Please design the seat that supports an M.2 drive's free end and guides its sliding latch. Datum: centre of the drive's notch, on the board's top; y towards the drive, z up, in mm.

- Drive: underside at z = 2.5, 0.72 to 0.88 thick, notch 3.5 across; parts hang 1.5 below it.
- Board: 1.57 thick, 1.4 holes at (±3.7, 0.3); an M1.6 × 4 screw comes from below at (0, 0.2).
- Latch: grips a T section with a head 5 wide from z = 2.3 to 3, and a neck 3.6 wide. It is 5.3 long, rests with its rear at y = −0.3 and moves 1.5 forward. Its lips reach down to z = 1.3, and ahead of y = −2.9 to z = 0.2.
- Latch spring: 1.9 across, axis at z = 1.8, from y = −7.1 to −2. A lug 0.8 thick behind it enters the seat.
- Stop: coiled pin 1 × 6, across at y = −7.6, z = 1.8.

The latch passes on 8 N upwards at y = 1.75 and a 30 N forward pull. Make 20,000 a year.

Thread, cross pin and rail must share a part only a few millimetres wide, so I choose die-cast zinc, nickel plated.

A round shelf, 5.8 at its foot, carries the drive at 2.5. On it a 3 mm post enters the notch with 0.25 all round. The post is 0.5 high, below even a 0.72 drive, so the latch bears on the drive and not on the post.

The T rail's head ends at y = −6.3, and its neck runs on to −8.8, which leaves 0.7 of metal in front of the pin's hole. A trough 2.1 wide, open at the top and front, takes the spring and lug and leaves neck walls of about 0.7. Below the rail's head the casting is open straight down, so the die needs no side core; faces are drafted.

Two wings spread the foot to 9.4 and carry the 1.2 pegs. They are at most 0.9 high, which leaves 1.6 under the drive for its parts. The M1.6 hole and the pin's hole are drilled after casting.

The part in CadQuery (millimetres):

```python
"""Latch seat."""

from math import radians, tan
import cadquery as cq

BOARD_THREAD = 1.6
DRIVE_Z = 2.5
DRAFT = 1
PLAY = 0.1
SHELF_D, SEAT_FLAT = 5.8, -0.3
POST_D, POST_H = 3, 0.5  # stands in the M.2 notch of 3.5, lower than the thinnest drive, so that the latch bears on the drive
WING_Y, WING, WING_H, WING_TIP_H = -0.2, (9.4, 3.6), 0.9, 0.6  # clear of 1.5 high parts under the drive
LATCH_FRONT = -5.6
LATCH_L = SEAT_FLAT - LATCH_FRONT
RAIL_W, STEM_W, STEM_H, RAIL_H, RAIL_END, RAIL_CHAMFER = 5, 3.6, 2.3, DRIVE_Z + POST_H, -8.8, 0.65
LATCH_STROKE = 1.5
LATCH_SPRING_D = 1.9
LATCH_SPRING_Z = 1.8
TROUGH_W, TROUGH_END, LUG_T = LATCH_SPRING_D + 2 * PLAY, -1.1, 0.8
TROUGH_Z = LATCH_SPRING_Z - TROUGH_W / 2
LATCH_SPRING_YS = (LATCH_FRONT - LATCH_STROKE, TROUGH_END - PLAY - LUG_T)
PIN_D = 1
PIN_L = 6
PIN_Y = LATCH_SPRING_YS[0] - PIN_D / 2
SEAT_SCREW_Y, SEAT_PEGS, SEAT_PEG_D, PEG_L = 0.2, [(-3.7, 0.3), (3.7, 0.3)], 1.2, 1


def across(y):
    """The plane across the seat at y, with x and z as its axes; it faces the front."""
    return cq.Workplane("XZ", origin=(0, y, 0))


def under_rail():
    """The room that the latch's lips run in, between the seat's wings."""
    length = 1 - RAIL_END
    back = SEAT_FLAT + DRIVE_Z * tan(radians(DRAFT))
    return (
        cq.Workplane("XY")
        .moveTo(0, back - length / 2)
        .rect(SHELF_D + 2 * PLAY, length)
        .extrude(DRIVE_Z, taper=DRAFT)
    )


def trough():
    """The spring's bed in the rail, open at the top and the front."""
    length = 1 - RAIL_END
    widening = 2 * RAIL_H * tan(radians(DRAFT))
    return (
        cq.Workplane("XY", origin=(0, TROUGH_END - length / 2, TROUGH_Z))
        .rect(TROUGH_W, length)
        .workplane(offset=RAIL_H)
        .rect(TROUGH_W + widening, length + widening)
        .loft(combine=True)
    )


drilled = True

tip = WING[0] / 2

# sloping wings, the shelf that the drive lies on, and the post in its notch
wing_profile = (
    across(WING_Y)
    .polyline([(-tip, 0), (tip, 0), (tip, WING_TIP_H), (RAIL_W / 2, WING_H), (-RAIL_W / 2, WING_H), (-tip, WING_TIP_H)])
    .close()
    .extrude(WING[1], both=True)
)
shelf = cq.Workplane("XY").circle(SHELF_D / 2).extrude(DRIVE_Z, taper=2 * DRAFT)
post = cq.Workplane("XY", origin=(0, 0, DRIVE_Z)).circle(POST_D / 2).extrude(POST_H, taper=2 * DRAFT)
seat = (
    cq.Workplane("XY")
    .moveTo(0, WING_Y)
    .rect(*WING)
    .extrude(WING_H, taper=5 * DRAFT)
    .intersect(wing_profile)
    .union(shelf)
    .cut(under_rail())
    .union(post)
)

# T rail, drafted both ways from its flange's underside; pegs, tapped hole and the stop pin's hole
stem = (
    cq.Workplane("XY", origin=(0, 0, STEM_H))
    .moveTo(0, RAIL_END / 2)
    .rect(STEM_W, -RAIL_END)
    .extrude(-STEM_H, taper=DRAFT)
)
rail_back = SEAT_FLAT + PLAY / 2
rail_front = rail_back - LATCH_L - LATCH_STROKE / 2
rail = (
    cq.Workplane("XY", origin=(0, 0, STEM_H))
    .polyline([
        (-STEM_W / 2, RAIL_END),
        (STEM_W / 2, RAIL_END),
        (STEM_W / 2, rail_front),
        (RAIL_W / 2, rail_front),
        (RAIL_W / 2, rail_back),
        (-RAIL_W / 2, rail_back),
        (-RAIL_W / 2, rail_front),
        (-STEM_W / 2, rail_front),
    ])
    .close()
    .extrude(RAIL_H - STEM_H, taper=DRAFT)
)
seat = seat.union(stem).union(rail)
seat = seat.edges("|X").edges(">Z").edges("<Y").chamfer(RAIL_CHAMFER)
seat = seat.cut(trough())

pegs = cq.Workplane("XY").pushPoints(SEAT_PEGS).circle(SEAT_PEG_D / 2).extrude(-PEG_L, taper=2 * DRAFT)
seat = seat.union(pegs)

if drilled:
    screw_hole = cq.Workplane("XY").moveTo(0, SEAT_SCREW_Y).circle(BOARD_THREAD / 2).extrude(2 * RAIL_H, both=True)
    pin_hole = cq.Workplane("YZ", origin=(0, PIN_Y, LATCH_SPRING_Z)).circle(PIN_D / 2).extrude(PIN_L / 2, both=True)
    seat = seat.cut(screw_hole).cut(pin_hole)

result = seat
```
